We need a plate that carries a hand slide partly behind the edge of a 6 mm aluminium deck. Measure from the deck's rear edge and the slide's centre line, in mm.

Deck, below:
- 3 mm dowels stand 6 high on the centre line, 22 and 126 ahead of the edge.
- M5 threads at ±24, 48 ahead. Holes for M5 screws from below at ±24, 120 ahead.
- An earth screw's tip stands 0.3 proud, 33 to the right, 70 ahead.

Slide, on top, lying crosswise:
- M5 screws at ±36, 13.5 and 34.5 behind the edge.
- A hole and a slot for 3 mm dowels at ±22, 24 behind.

A motor plate occupies everything from 142 ahead. The slide stack weighs about 4 kg, and a jammed tool on it can tip it backwards over the deck's edge with 25 N m. Indoor use, 60 a year.

The load decides little. Under 25 N m at the deck's edge, a section 108 x 12 mm sees 9.6 MPa. The two screws 48 mm ahead share about 520 N.

Fastening sets the thickness. 12 mm leaves 6 mm under the sunk M5 heads, gives the screws from below a long thread, and takes blind dowel holes 6.5 mm deep. The plate is milled from 6061-T6 and anodised.

It runs from 137 mm ahead of the edge, 5 short of the motor plate, to 56 behind it, so the slide's screws have full support. On the deck's dowels it has one round hole and one slot pointing at it, so their spacing need not be exact. The slide's own two dowels are pressed into the top.

A pocket 96 x 56 x 8 mm in the underside takes out about 0.12 kg and clears the earth screw.

The model, in build123d:

```python
"""Base plate.

The origin is the middle of its underside, on the slide's centre line and 40.5 ahead of the deck's rear edge; y points to the rear, z up.
SLIDE_X, CROSS_Y and the y values of the BASE_PLATE sizes count from the deck's middle: there the rear edge is y = 150, the slide's centre line x = -78.
"""

from build123d import *

CLEAR = {3: 3.4, 4: 4.5, 5: 5.5, 6: 6.6, 8: 9.0}
HEAD_ROOM = {3: 6.5, 4: 8.0, 5: 9.5}  # counterbores for ISO 4762
LEAD = 0.4  # lead-in of a reamed hole, unless another is given
DECK_T = 6
DOWEL_L = 12
DOWEL_PRESS = 2.98
DOWEL_SLIP = 3.02
DOWEL_SLOT = 5
DOWEL_DEEP = DOWEL_L - DECK_T + 0.5
BASE_PLATE, BASE_PLATE_Y = (108, 193, 12), 13
BASE_PLATE_RELIEF, BASE_PLATE_RELIEF_Y = (96, 56, 8), 66  # in its underside
BASE_PLATE_TOP_SCREWS, BASE_PLATE_LOW_SCREWS, BASE_PLATE_SCREW_X = 102, 30, 24
BASE_PLATE_DOWELS = (24, 128)
CROSS_DOWEL_X = 22
SLIDE_X = -78
CROSS_Y = 174
MOUNT_Y = 10.5
CROSS_MOUNT_X = 36
DOWN = (Align.CENTER, Align.CENTER, Align.MAX)
PX = (1, 0, 0)
PY = (0, 1, 0)
PZ = (0, 0, 1)
NZ = (0, 0, -1)


def facing(at, way, x=None):
    """A place whose z points along way."""
    return Location(Plane(origin=at, z_dir=way, x_dir=x or (PY if abs(way[0]) > 0.99 else PX if not way[0] else PZ)))


def on(way, *points):
    """Places on a face that looks along way."""
    return Locations(*[facing(p, way) for p in points])


def grid(w, h, at=(0, 0)):
    return [(at[0] + i * w / 2, at[1] + j * h / 2) for i in (-1, 1) for j in (-1, 1)]


def pair(span, at=0):
    return [at - span / 2, at + span / 2]


def drill(d, depth, lead=0):
    Cylinder(d / 2, depth, align=DOWN, mode=Mode.SUBTRACT)
    if lead:
        Cone(d / 2, d / 2 + lead, lead, align=DOWN, mode=Mode.SUBTRACT)


def ream(d, depth, lead=LEAD):
    """A blind reamed hole, with the drilled hole below it."""
    drill(d, depth, lead)
    drill(d - 0.2, depth + 0.8)


def counterbore(size, deep, depth):
    drill(HEAD_ROOM[size], deep)
    drill(CLEAR[size], depth)


BASE_TOP_SCREWS = [(x, BASE_PLATE_TOP_SCREWS) for x in pair(2 * BASE_PLATE_SCREW_X, SLIDE_X)]
BASE_LOW_SCREWS = [(x, BASE_PLATE_LOW_SCREWS) for x in pair(2 * BASE_PLATE_SCREW_X, SLIDE_X)]
CROSS_MOUNTS = grid(2 * CROSS_MOUNT_X, 2 * MOUNT_Y)
CROSS_DOWELS = [(x, 0) for x in pair(2 * CROSS_DOWEL_X)]
BASE_PLATE_MID = BASE_PLATE_Y + BASE_PLATE[1] / 2


def slot_toward(hole, slot):
    """The second dowel's slot, which points at the first dowel's hole."""
    with BuildSketch() as sketch:
        with Locations(slot):
            SlotOverall(DOWEL_SLOT, DOWEL_SLIP, rotation=90 if hole[0] == slot[0] else 0)
    return sketch.sketch


dowels = [(0, y - BASE_PLATE_MID) for y in BASE_PLATE_DOWELS]
with BuildPart() as plate:
    with BuildSketch():
        Rectangle(*BASE_PLATE[:2])
        chamfer(vertices(), 2)
    extrude(amount=BASE_PLATE[2])
    with BuildSketch():
        with Locations((0, BASE_PLATE_RELIEF_Y - BASE_PLATE_MID)):
            RectangleRounded(*BASE_PLATE_RELIEF[:2], 7)
    extrude(amount=BASE_PLATE_RELIEF[2], mode=Mode.SUBTRACT)
    with on(PZ, *[(x - SLIDE_X, y - BASE_PLATE_MID, BASE_PLATE[2]) for x, y in BASE_TOP_SCREWS]):
        counterbore(5, 6, BASE_PLATE[2])
    with on(PZ, *[(x, y + CROSS_Y - BASE_PLATE_MID, BASE_PLATE[2]) for x, y in CROSS_MOUNTS], *[(x - SLIDE_X, y - BASE_PLATE_MID, BASE_PLATE[2]) for x, y in BASE_LOW_SCREWS]):
        drill(5, BASE_PLATE[2])
    with on(PZ, *[(x, y + CROSS_Y - BASE_PLATE_MID, BASE_PLATE[2]) for x, y in CROSS_DOWELS]):
        ream(DOWEL_PRESS, DOWEL_DEEP, 0.3)
    with on(NZ, (*dowels[0], 0)):
        ream(DOWEL_SLIP, DOWEL_DEEP, 0.3)
    extrude(slot_toward(*dowels), DOWEL_DEEP, mode=Mode.SUBTRACT)

result = plate.part
```
